- Four wheels carry a valve's carriage between two flat tracks 20 mm apart, in vacuum.
- Each turns on a ball bearing, 13 mm outside and 4 mm wide, lying 36.5 to 40.5 mm off the centreline.
- The case wall stands 42 mm off the centreline. An axle head and a guide button, both 7 mm across, fill the space between bearing and wall.
- Load: up to 280 N against one track when the valve is shut. The wheel must never touch both tracks at once.
- Bake-out at 150 °C. The wheel must not come off its bearing even then.
- 1,200 a year.

A wheel that bears on one track has to clear the other, so I turn it to 19.85 mm, leaving 0.15 mm. It is 304 bar, like the vacuum parts round it.

The bearing presses into a seat 4 mm deep with 0.014 mm of grip. I do not rely on that grip in a bake. A lip 0.9 mm thick on the outer side stops the wheel from creeping inward over the bearing. Outward, the case wall stops it within 1 mm, with most of the seat still engaged. No clip or glue is needed.

The lip's hole is 11.5 mm, so the axle head and guide button pass through it freely. Both outer edges are broken 0.2 mm.

The model, in CadQuery:

```python
"""Wheel. z = 0 is its inner face, 36.5 mm off the centreline; z points outward, toward the case wall."""

import cadquery as cq

BREAK = 0.2
BEARING_FIT = 0.014
WHEEL_D = 19.85
WHEEL_LIP = 0.9
WHEEL_LIP_D = 11.5
BEARING_D = 13
BEARING_W = 4

wheel = (
    cq.Workplane("XY")
    .circle(WHEEL_D / 2)
    .extrude(BEARING_W + WHEEL_LIP)
    .edges("%CIRCLE")
    .chamfer(BREAK)
    .faces(">Z")
    .workplane()
    .hole(WHEEL_LIP_D)
    .faces("<Z")
    .workplane()
    .hole(BEARING_D - BEARING_FIT, BEARING_W)  # lip and case wall keep the wheel on while a bake eases this fit
)

result = wheel
```
